- The instrument platform on top of a field robot; carries 400 N in all.
- Datum: x forward and y left from the robot's middle.
- Stands on seven posts with M6 threads: (348, 0), (122, ±170), (-175, ±170), (-338, ±55).
- Camera isolator: four posts with M6 threads, 119 mm from (15, 0) along x and y.
- Two masts, 20 mm square with an M5 thread in the end: (-340, ±105). An angle bracket before each needs an M4 thread at x = -312.
- Scanner bracket: M5 screws from above at x = 303 and 343, y = ±28.
- Junction box: M4 threads in its base at x = -252 ± 40, y = ±62.
- Recorder, turned 45 degrees about (206, -67): M4 threads at ±52 and ±22 mm along its own sides.
- Room: the deck below is 770 x 424 mm. The screws along its rim, at y = ±198.5 and at (±374.5, ±90), with 9.5 mm heads, are undone for service and must stay in reach. On the deck stand three plugs at x = -346, -316 and -286, y = 172; the antenna at (-331, -172), with its post at (-290, -172); and a stop button, 40 mm across, at (316, 160).
- Outdoors; 20 a year.

Everything here bolts to one level, so I use a flat plate, laser cut from 5 mm 6061-T6, then drilled, tapped and anodised. Five millimetres also gives the M4 and M5 threads six turns or more, so no loose nuts are needed underneath.

The outline follows the equipment: 380 mm wide round the isolator, tapering to 240 mm at the rear edge and to a 104 mm tongue under the scanner. It is 723 mm long.

A 130 mm hole under the isolator and a 60 x 110 mm window under the junction box save weight where nothing is fixed. The worst section runs across the hole. With all 400 N at mid-span between posts 340 mm apart, the moment is 34 N m. The posts are 297 mm apart lengthwise; less the hole and the 6.6 mm one for an isolator post on the same line, 160 mm of plate carries it at 51 MPa, far below the alloy's yield.

The model, in CadQuery:

```python
"""Sensor plate."""

import cadquery as cq

HEAD_X = 15  # the pan axis
SHEET = 3
PLATE_T = 5
PLATE = [(365, 52), (282, 52), (140, 190), (-195, 190), (-358, 120)]
POSTS = [(348, 0)] + [(x, s * y) for x, y in ((122, 170), (-175, 170), (-338, 55)) for s in (-1, 1)]
MAST_X = -340
MAST_Y = 105
PROFILE = 20
GUSSET_HOLE = 18
BOX_X = -252
BOX_SCREWS = [(x, y) for x in (-40, 40) for y in (-62, 62)]
PLATE_WINDOW, PLATE_HOLE = (60, 110), 130  # they lighten the plate under the junction box and the isolator
RECORDER_AT = (206, -67)
RECORDER_SCREWS = [(x, y) for x in (-52, 52) for y in (-22, 22)]
SCANNER_R = 45
CHEEK_FOOT = 30
CHEEK_SCREWS = (303, 343)
ISOLATOR_TURN = 45
BASE_POSTS = [(x, y) for x in (-84, 84) for y in (-84, 84)]
CLEAR = {4: 4.5, 5: 5.5, 6: 6.6}
CHEEK_Y = SCANNER_R + SHEET - CHEEK_FOOT + 10


def drill(d, points, at=(0, 0), turn=0):
    return (
        cq.Workplane("XY", origin=(at[0], at[1], 0))
        .transformed(rotate=(0, 0, turn))
        .pushPoints(points)
        .circle(d / 2)
        .extrude(PLATE_T)
    )


window = cq.Workplane("XY", origin=(BOX_X, 0, 0)).rect(*PLATE_WINDOW).extrude(PLATE_T).edges("|Z").fillet(10)

plate = (
    cq.Workplane("XY")
    .polyline(PLATE + [(x, -y) for x, y in PLATE[::-1]])
    .close()
    .extrude(PLATE_T)
    .edges("|Z")
    .fillet(8)
    .cut(window)
    .cut(drill(PLATE_HOLE, [(HEAD_X, 0)]))
    .cut(drill(CLEAR[6], POSTS))
    .cut(drill(CLEAR[6], BASE_POSTS, (HEAD_X, 0), ISOLATOR_TURN))
    .cut(drill(CLEAR[5], [(MAST_X, s * MAST_Y) for s in (-1, 1)]))
    .cut(drill(CLEAR[4], BOX_SCREWS, (BOX_X, 0)))
    .cut(drill(CLEAR[4], RECORDER_SCREWS, RECORDER_AT, ISOLATOR_TURN))
)

# Tapped holes at their major diameter
plate = plate.cut(drill(4, [(MAST_X + PROFILE / 2 + GUSSET_HOLE, s * MAST_Y) for s in (-1, 1)])).cut(
    drill(5, [(x, s * CHEEK_Y) for s in (-1, 1) for x in CHEEK_SCREWS])
)

result = plate
```
